Four of these hold a drone's HDPE tank down on its two metal bearers; the weight itself rests elsewhere. That makes 4,000 a year.

Start from the flat underside of the tank's shoulder, which has a 3 mm wall and mustn't be pierced. The bearer's ledge lies 12 mm below it and is 3 mm thick. An M5 x 10 screw comes up through the ledge. Across the ledge there is 7 mm of room on the inner side of the screw's axis, where the bearer's web rises, and the ledge ends 7 mm away on the outer side. Along the ledge there is plenty.

A full tank at 1 g sideways loads each piece with about 135 N. The tank comes off for cleaning, so the screw is undone often. Crop chemicals drip here.

It has to become part of the tank, so it is HDPE and hot-plate welded. A moulded foot of 28 x 13 mm makes the most of the ledge: long where there is room, and 0.5 mm clear of the web. Sideways, 135 N x 12 mm / 721 mm³ gives only 2.2 MPa in the weld.

Once welded, the post must fill the 12 mm to the ledge, so that the screw clamps without bending the tank's shoulder. Welding melts away about 1 mm, so a piece moulded 12 mm high would stop 1 mm short. This one is moulded 13 mm high: its foot is 3.5 mm thick, of which 2.5 mm remain. It is welded against a stop that leaves the post's end 12 mm below the shoulder, and the bead is trimmed off on the side of the bearer's web, where it has only 0.5 mm of room. Threads cut in HDPE would wear with every cleaning. The post therefore has a tapered hole, 6.4 mm wide and 9 mm deep, for a heat-set M5 insert 8 mm long. The usual insert of this size is about 7 mm over its knurls, and a 6 mm hole would be 0.4 mm too narrow for it. At 6.4 mm the post still has 2.6 mm of wall. The screw reaches 10 - 3 = 7 mm into it, and solid plastic remains above the hole, so the tank's wall stays whole. A thin web along the foot, 26 mm long at its base, braces the post on two sides.

The model, in build123d:

```python
"""Tank lug. Hot-plate welded under the tank's shoulder; it takes a threaded insert.

Drawn upside down, as moulded: z = 0 is the tank's shoulder once welded, and +z runs down to the bearer's ledge.
"""

import math
from build123d import *

Z = Vector(0, 0, 1)
CUT = Mode.SUBTRACT


def tan(angle):
    return math.tan(math.radians(angle))


BEARER_DROP = 12
TANK_LUG_D = 12
WELD_MELT = 1  # of the foot, lost in the weld
INSERT_HOLE, INSERT_L = 6.4, 8  # for an M5 insert, about 7 over its knurls


def outline(corners, plane=Plane.XY):
    """A sketch through corners (u, v), or (u, v, radius) where rounded."""
    with BuildSketch(mode=Mode.PRIVATE) as sketch:
        Polygon(*[c[:2] for c in corners], align=None)
        for corner in corners:
            if len(corner) > 2:
                fillet(sketch.vertices().sort_by_distance((*corner[:2], 0))[0], corner[2])
    face = sketch.sketch.face()
    return plane * (face if face.normal_at().Z > 0 else -face)


def boss(d, at, way, length, draft=0, mode=Mode.ADD):
    """A round boss or pocket that narrows by its draft."""
    plane = Plane(at, z_dir=way)
    add(Solid.make_cone(d / 2, d / 2 - length * tan(draft), length, plane) if draft else Solid.make_cylinder(d / 2, length, plane), mode=mode)


with BuildPart() as lug:
    with BuildSketch(Plane.XY.offset(-WELD_MELT)):
        RectangleRounded(28, TANK_LUG_D + 1, 4)
    extrude(amount=2.5 + WELD_MELT, taper=1)
    boss(TANK_LUG_D, (0, 0, 0), Z, BEARER_DROP, 1)
    loft([outline([(-x, -y), (x, -y), (x, y), (-x, y)], Plane.XY.offset(z)) for x, y, z in ((13, 1.2, 2), (5, 1, BEARER_DROP - 1))])
    boss(INSERT_HOLE, Z * BEARER_DROP, -Z, INSERT_L + 1, 0.52, CUT)

result = lug.part
```
